A spring-loaded rod must pull a collet with 15 kN past a fixed stop that stands in the way, and this part, made 150 times a year, links the two. From its front face, the collet's M55x1.5 thread reaches 21 mm in; the stop's foot, 52.98 mm across, starts at 31 mm and from 41 mm on splits into two legs with a 26 mm gap, and it is put in through this part's front. The rod has an M16x1.5 end and a shoulder that seats at 71 mm, tightened with 140 Nm. The shaft's bore is 60 mm, opening to 61 mm beyond 7 mm; the part travels 4 mm forward, and after 1 mm rearward it must land on a ledge at 72 mm, 54 to 60 mm across.

The stop's legs leave only a 26 mm gap on the centre line, so the link becomes a cup round the foot with a bridge between the legs.

It is turned from 42CrMo4, with outside, bore and collet thread in one chucking so that the pull stays central. Outside is 59.8 mm. Behind the M55 thread and its relief the bore is 53.5 mm, which lets the foot through. Two milled flats, 27 mm long, break into the cup and leave a bridge 25.8 mm wide and 24 mm thick, with 0.1 mm a side to the legs.

The bridge is the most loaded section. Taken as a beam over 53.5 mm, it sees 15 kN x 53.5 / 4 = 200 Nm; with the M16 hole removed that gives about 213 MPa, well within tempered steel. Its ends land on the ledge at 72 mm, so the overall length is 71 mm.

The part in build123d (millimetres):

```python
"""Draw head."""

from build123d import *

EDGE = 0.5
GUIDE_BORE = 60
LEDGE_Z = 199
OVERDRAW = 1
COLLET_Z = 5
COLLET_SHOULDER = 122
COLLET_THREAD = 55
FINE_PITCH = 1.5
RELIEF_W = 3
ROOT_R = 1
FORK_W = 26
HEAD_Z = COLLET_Z + COLLET_SHOULDER
HEAD_D, HEAD_THREAD_L, HEAD_RELIEF_D = GUIDE_BORE - 0.2, 26, COLLET_THREAD + 0.3
BRIDGE_W, BRIDGE_H, HEAD_FLAT_L = FORK_W - 0.2, 24, 27
HEAD_L, HEAD_BORE = LEDGE_Z - OVERDRAW - HEAD_Z, COLLET_THREAD - FINE_PITCH
TIP_THREAD = 16
UP = (Align.CENTER, Align.CENTER, Align.MIN)
DOWN = (Align.CENTER, Align.CENTER, Align.MAX)

with BuildPart() as head:
    Cylinder(HEAD_D / 2, HEAD_L, align=UP)
    chamfer(head.edges().filter_by(GeomType.CIRCLE), EDGE)
    Hole(COLLET_THREAD / 2, HEAD_THREAD_L)
    Hole(HEAD_BORE / 2, HEAD_L - BRIDGE_H)
    Hole(TIP_THREAD / 2)
    with Locations((0, 0, HEAD_THREAD_L)):
        Cylinder(HEAD_RELIEF_D / 2, RELIEF_W, align=DOWN, mode=Mode.SUBTRACT)
    # two flats open the cup's bottom for the stop's feet, and leave a bridge for the rod
    with BuildSketch(Plane.YZ), Locations((0, HEAD_L)), GridLocations(BRIDGE_W + HEAD_D, 0, 2, 1):
        RectangleRounded(HEAD_D, 2 * HEAD_FLAT_L, ROOT_R)
    extrude(amount=HEAD_D, both=True, mode=Mode.SUBTRACT)

result = head.part
```
